An electrical box in a packing hall needs a seal between its door and its case, good for IP54. Distances are from the door's centre.

- The case presses with the edge of a square steel collar, 2 mm thick, its faces 135 and 137 mm out on all four sides. Its upright sides run on to 139 mm above and below the centre.
- With the door latched, the collar's edge stops 4 mm from the door's flat inner face, to which the seal is fixed.
- Hinge blocks in the door's left corners reach in to 141.5 mm.
- The latch's nut on the right reaches out to 119 mm.
- The door hangs on pins with some play, so the collar does not always meet the same line.
- 5 to 35 °C, dust, occasional splashes.
- 200 boxes a year, one seal each.

The seal has to fill a 4 mm gap and push back, so it is 6 mm closed-cell foam, squeezed by a third where the collar's edge sinks in. Closed cells keep water from soaking through.

The ring is 11 mm wide, from 130 to 141 mm out. That leaves 5 mm of foam inside the collar and 4 mm outside it, enough for the play in the hinges. Outward it can hardly grow: the hinge blocks are 0.5 mm away. Inward it stays 11 mm clear of the latch nut.

It is cut in one piece on a steel-rule die. Four strips would waste less sheet, but each corner would have a joint that could leak. The outer corners have a radius of 6 mm and still cover the collar's corners by about 1.6 mm. The inner ones have 3 mm.

The flat back is glued to the door.

CAD program (CadQuery, mm):

```python
"""Box gasket."""

import cadquery as cq

GASKET_IN, GASKET_W, GASKET_T = 14, 11, 6
BOX = 310


def slab(size, radius, low, high, at=(0, 0)):
    """A rectangle with round corners between two heights."""
    return (
        cq.Workplane("XY", origin=(at[0], at[1], low))
        .rect(size[0], size[1])
        .extrude(high - low)
        .edges("|Z")
        .fillet(radius)
    )


def gasket_edges(size):
    """Side and corner radius of the outer and the inner edge."""
    return (size - 2 * GASKET_IN, 6), (size - 2 * (GASKET_IN + GASKET_W), 3)


def door_gasket(size):
    outer, inner = (
        slab((side, side), radius, 0, GASKET_T) for side, radius in gasket_edges(size)
    )
    return outer.cut(inner)


gasket = door_gasket(BOX)

result = gasket
```
